Design the left inner leg of a cross-legged folding garden chair; the yearly need is 2,000, with as many mirror images. From its pivot, the leg slopes down rearward at 42 degrees to a floor 228 mm below, and up forward to the underside of the seat, 169 mm above, which rests on its tip.

The pivot is an 8 mm barrel. Its washer (16 mm across, 1.6 thick) and a 3.2 mm stack of disc springs must sit below the inner face. Two rungs, 42 × 22 mm with two 10 × 40 mm dowels each, join the inner face 138 mm up and 240 mm down the leg from the pivot. Stop rails, placed to suit the leg's width, bear on its opposite edges 39 mm either side of the pivot. The sitter puts up to about 800 N on the tip and 625 N on the foot.

The leg is a straight beech strip, 28 × 42 mm, with both ends cut parallel at 42 degrees: one stands flat on the floor and the other gives the seat a level landing. Bending peaks at the stop, not at the pivot. The foot's 625 N acts 224 mm away from it and gives 140 N m, or 17 MPa.

The 8.3 mm pivot hole sits on the centre line, where it costs little strength. A 17 mm counterbore in the inner face, 4.8 mm deep, takes exactly the washer and the springs. The rungs' dowel holes are also on the centre line, in pairs 20 mm apart along the leg, and stop 21 mm deep so that the outer face stays whole. Corners of the outline are rounded 4 mm and face edges 3 mm, which keeps the feet from splintering.

CAD program (FreeCAD, mm):

```python
"""Short leg left, lying on its inner face. The origin is on the pivot's axis at mid-thickness; x runs down the leg to the foot."""

from math import radians, sin, tan
import FreeCAD as App
import Part
from FreeCAD import Vector

BOARD = 28  # planed thickness of legs, seat frame, arms and links
ROUND = 3
CORNER = 4
WASHER_T = 1.6
BAR_DOWEL_L = 40
BAR_DOWEL_HOLE = 10.1
BAR_DOWEL_PITCH = 20
BAR_DOWEL_DEPTH = BAR_DOWEL_L / 2 + 1
PIVOT_HOLE = 8.3
COUNTERBORE = 17
DISCS = 4
LEG_DISC = (16, 0.6, 0.8)
LEG_WELL = WASHER_T + DISCS * LEG_DISC[2]  # holds the springs under the sleeve nut's head
SEAT_PIVOT = (125, 443)
SEAT_DROP = 32
LEG_PIVOT = (0, 228)
SHORT_W, SHORT_ANGLE = 42, 42
TIP_HEIGHT = SEAT_PIVOT[1] - SEAT_DROP - BOARD / 2
RUNG_XS = (-138, 240)


def dowel_pairs(*xs):
    return [(x + way * BAR_DOWEL_PITCH / 2, 0) for x in xs for way in (-1, 1)]


def short_leg_outline():
    slope = radians(SHORT_ANGLE)
    foot, tip, skew = LEG_PIVOT[1] / sin(slope), (LEG_PIVOT[1] - TIP_HEIGHT) / sin(slope), SHORT_W / 2 / tan(slope)
    half = SHORT_W / 2
    return [(tip - skew, -half), (foot - skew, -half), (foot + skew, half), (tip + skew, half)]


def is_level(edge):
    return abs(edge.Vertexes[0].Z - edge.Vertexes[-1].Z) < 1e-6


points = [Vector(x, y, -BOARD / 2) for x, y in short_leg_outline()]
outline = Part.makePolygon(points + points[:1])
leg = Part.Face(outline).extrude(Vector(0, 0, BOARD))
leg = leg.makeFillet(CORNER, [e for e in leg.Edges if not is_level(e)])
leg = leg.makeFillet(ROUND, [e for e in leg.Edges if is_level(e)])

dowel_holes = [
    Part.makeCylinder(BAR_DOWEL_HOLE / 2, BAR_DOWEL_DEPTH, Vector(x, y, -BOARD / 2))
    for x, y in dowel_pairs(*RUNG_XS)
]
leg = leg.cut(dowel_holes)

inner = Vector(0, 0, -BOARD / 2)
pivot_hole = Part.makeCylinder(PIVOT_HOLE / 2, BOARD, inner)
well = Part.makeCylinder(COUNTERBORE / 2, LEG_WELL, inner)
leg = leg.cut(pivot_hole.fuse(well))

result = leg
Part.show(result)
```
